- Holds the spinning cap of a drone motor true in its bearings and stops it from lifting off. The propeller is screwed to the cap, so the shaft passes no drive torque.
- Datum: the underside of the lower bearing, z up.
- Bearings: two 6901, 12 mm bore, at z = 0 to 6 and 14 to 20. The shaft must slide in by hand.
- Below them: a DIN 471 12 x 1 circlip against the lower bearing, and a controller's case at z = -3.4.
- Between the upper bearing and the cap: a spacer and a wave washer, both of 12.2 mm bore, which push the cap up with 25 N.
- Cap: 12 H7 bore from z = 23.5 to 30, for a permanent fit.
- Propeller hub: sits on the cap and is centred by a 16.1 mm pocket, 2.3 mm deep.
- Load: 163 N upward from the cap, at up to 4,700 rpm.
- Wet, -20 to 50 °C; 1,800 a year.

Three fits on one axis decide this piece: sliding in two bearings, tight in the cap, and centring the hub. I turn and groove it from stainless 303 in one chucking, then grind the seats. The steel suits the wet and cuts cleanly; the loads are too small to need hardening.

The bearing seat is 11.99 mm, a g6 fit, so the finished rotor slides in. The top steps up to 12.035 mm, which is 0.010 to 0.039 mm tight in the cap.

Above the cap is a head of 16 x 2 mm. Lift from the cap pushes against it, so the press fit needn't carry thrust alone, and the same head centres the hub. No wheel can grind a sharp corner under the head, and a radius of 0.2 mm left there would hold the square-edged cap up to 0.2 mm off the head. So the press seat ends in a relief next to the head, 1 mm wide and 0.3 mm deep, and grips the cap over the other 5.5 mm of its bore.

The circlip's groove is 11.5 mm in diameter and 1.1 mm wide. The 1.7 mm of shaft below it, less the end's chamfer, sees the lift and the wave washer's 25 N: 188 N over about 56 mm², or 3.4 MPa, which is little for this steel. The end stops 0.7 mm above the controller.

CAD program (FreeCAD, mm):

```python
"""Motor shaft. The brief's datum, the underside of the lower bearing, lies at z = 41 here."""

import FreeCAD as App
import Part
from FreeCAD import Vector

MOUNT_TOP = 38
SHAFT_D = 12
BEARING_ZS = (41, 55)
BELL_TOP = 71
BELL_UNDER = 64.5
SHAFT_SEAT, SHAFT_PRESS, SHAFT_HEAD_D, SHAFT_HEAD_T = 11.99, 12.035, 16, 2  # g6, sliding in the bearings, and s6 in the cap
SHAFT_RELIEF_W, SHAFT_RELIEF_DEPTH = 1, 0.3  # under the head, where the grinding wheel runs out, so that the cap seats


def section(points):
    """The half section (radius, height) of a turned piece."""
    corners = [Vector(r, 0, z) for r, z in points]
    return Part.Face(Part.makePolygon(corners + corners[:1]))


SHAFT_END, SHAFT_GROOVE = MOUNT_TOP + 0.3, (5.75, BEARING_ZS[0] - 1, BEARING_ZS[0] + 0.1)  # groove for DIN 471 12 x 1
SHAFT_OUTSIDE = [(SHAFT_SEAT / 2 - 0.4, SHAFT_END), (SHAFT_SEAT / 2, SHAFT_END + 0.4), (SHAFT_SEAT / 2, BELL_UNDER - 0.5), (SHAFT_PRESS / 2, BELL_UNDER), (SHAFT_PRESS / 2, BELL_TOP - SHAFT_RELIEF_W),
                 (SHAFT_PRESS / 2 - SHAFT_RELIEF_DEPTH, BELL_TOP - SHAFT_RELIEF_W), (SHAFT_PRESS / 2 - SHAFT_RELIEF_DEPTH, BELL_TOP),
                 (SHAFT_HEAD_D / 2, BELL_TOP), (SHAFT_HEAD_D / 2, BELL_TOP + SHAFT_HEAD_T)]


def make_motor_shaft():
    r, low, high = SHAFT_GROOVE
    origin, axis = Vector(0, 0, 0), Vector(0, 0, 1)
    shaft = section([(0, SHAFT_END), *SHAFT_OUTSIDE, (0, BELL_TOP + SHAFT_HEAD_T)]).revolve(origin, axis, 360)
    groove = section([(r, low), (SHAFT_D, low), (SHAFT_D, high), (r, high)]).revolve(origin, axis, 360)
    return shaft.cut(groove)


result = make_motor_shaft()
Part.show(result)
```
